We need the wall that separates a pool robot's filter chamber from a brush roller; 60,000 a year. Measured from the robot's middle (x) and the floor (z), in mm, the brush sweeps a radius of 41.7 about x 178, z 41.7. The wall spans the 318 between two side frames. Each frame offers two 4 mm dowels, 6 long, at (118.1, 66.4) and (149.3, 92.5), and clearance holes for 3.9 mm thread-forming screws at (111.8, 41) and (134.9, 85.4). A ledge of each frame reaches 3 into that span, from z 27.5 to 29.5 and out to x 113.4; under it the lid has a rim up to z 27.5, which ends at x 107.1.

A 1.5 thick skirt of the shell comes down at x 176 to z 93.1 and must be sealed against 0.1 bar of suction. Below, a removable lid has its floor's top at z 18.5 and, along the wall, a lower rim out to x 113.2 and up to z 24.5. On the lid lies a filter bag with its face at x 106, and round its foot a rubber cord up to x 110.8 and z 24.5, which a clogged bag pulls up with 0.5 N per mm. It all lives in chlorinated water.

Everything this wall has to do runs straight across the robot, so one section can carry it all. I extrude it in rigid PVC, which stands chlorinated water, and saw it to 318 mm. A mould of that length would need draft and a tool of its own size.

The guard is 2.5 mm thick, with an inner radius of 50 mm about a point 12 mm behind the roller's axis. That leaves 5 mm to the brush at the top and 20 mm at the inner side. Screws bite into two 3.1 mm ports that run the full length.

The lower dowel sits in a round hole. The upper one sits in a slot 1.2 mm longer toward the lower, because an extrusion's hole spacing scatters. A 1.74 mm groove takes the skirt.

A lip 6 mm long and 1.5 mm thick stands 1.1 mm above the cord. Even with all of the 0.5 N/mm at its tip, the root sees 0.5 x 6 / 0.375 = 8 MPa. A 1 mm chamfer at the foot leads the lid in.

The model, in OpenSCAD:

```openscad
// Cross wall, drawn with x from the robot's middle, y up from the floor (the brief's z) and z across the robot.

$fn = 96;
eps = 0.01;

ROOT_R = 1;
PILOT = 3.1;
BOSS = 8.4;
// ribs that close the filter chamber, in grooves of the cross walls
SKIRT_X = 176;
SKIRT_FOOT = 93.1;
SKIRT_T = 1.5;
FRAME_IN = 159;
GUARD_X = 166;
GUARD_Z = 41;
GUARD_R = 50;
GUARD_WALL = 2.5;
GUARD_END = 72;
PORT_R = GUARD_R + BOSS / 2;
PORT_ANGLES = [180, 125];
DOWEL_ANGLES = [152, 108];
DOWEL_D = 4;
DOWEL_SLOT = 1.2; // the upper dowel's hole is this much longer toward the lower one: one places a cross wall, the other only clocks it
LIP_T = 1.8;
SKIRT_LAP = 4.5;
LID_FOOT = 16;
LID_T = 2.5;
LID_TOP = LID_FOOT + LID_T;
RIM_TOP = LID_TOP + 9;
HEM_LIP = 6;
HEM_LIP_T = 1.5;
HEM_LIP_TOP = RIM_TOP - 0.4;
HEM_LIP_R = 0.5;

out = GUARD_R + GUARD_WALL;

function on_guard(r, a) = [GUARD_X + r * cos(a), GUARD_Z + r * sin(a)];

function ports(angles = PORT_ANGLES) = [for (a = angles) on_guard(PORT_R, a)];

// A slot along x, centred on the origin
module slot(separation, d) {
    hull()
        for (s = [-1, 1])
            translate([s * separation / 2, 0])
                circle(d = d);
}

module guard() {
    steps = 108;
    sweep = 180 - GUARD_END;
    polygon(concat(
        [for (i = [0 : steps]) on_guard(out, GUARD_END + sweep * i / steps)],
        [
            [GUARD_X - out, LID_TOP + ROOT_R], // leads the bottom lid in
            [GUARD_X - out + ROOT_R, LID_TOP],
            [GUARD_X - GUARD_R, LID_TOP]
        ],
        [for (i = [0 : steps]) on_guard(GUARD_R, 180 - sweep * i / steps)]
    ));
}

module hem_lip() {
    translate([GUARD_X - out, HEM_LIP_TOP - HEM_LIP_T / 2]) {
        translate([-(HEM_LIP - HEM_LIP_T) / 2, 0])
            slot(HEM_LIP, HEM_LIP_T);
        // root fillets
        for (m = [0, 1])
            mirror([0, m])
                translate([0, HEM_LIP_T / 2])
                    difference() {
                        translate([-HEM_LIP_R, -eps])
                            square([HEM_LIP_R + eps, HEM_LIP_R + eps]);
                        translate([-HEM_LIP_R, HEM_LIP_R])
                            circle(HEM_LIP_R);
                    }
    }
}

module skirt_groove() {
    groove = SKIRT_T / 2 + 0.12;
    top = SKIRT_FOOT + SKIRT_LAP;
    translate([SKIRT_X, 0])
        for (m = [0, 1])
            mirror([m, 0])
                polygon([
                    [groove, SKIRT_FOOT - 2],
                    [groove + LIP_T, SKIRT_FOOT - 2],
                    [groove + LIP_T, top],
                    [groove + 0.9, top],
                    [groove, top - 1.5]
                ]);
}

// An extruded guard that closes the filter chamber round a roller: two screw ports, a hole and a slot for dowels,
// a groove for the shell's skirt and a lip over the bag's hem.
module cross_wall_section() {
    dowels = ports(DOWEL_ANGLES);
    lower = dowels[0];
    upper = dowels[1];
    along = upper - lower;
    slot_angle = atan2(along[1], along[0]);

    difference() {
        union() {
            guard();
            hem_lip();
            skirt_groove();
            for (p = concat(ports(), [lower]))
                translate(p)
                    circle(BOSS / 2 - 0.3);
            translate(upper)
                rotate(slot_angle)
                    slot(DOWEL_SLOT, BOSS - 0.6);
        }
        for (p = ports())
            translate(p)
                circle(d = PILOT);
        translate(lower)
            circle(d = DOWEL_D + 0.1);
        translate(upper)
            rotate(slot_angle)
                slot(DOWEL_SLOT, DOWEL_D + 0.1);
    }
}

linear_extrude(height = 2 * FRAME_IN, center = true)
    cross_wall_section();
```
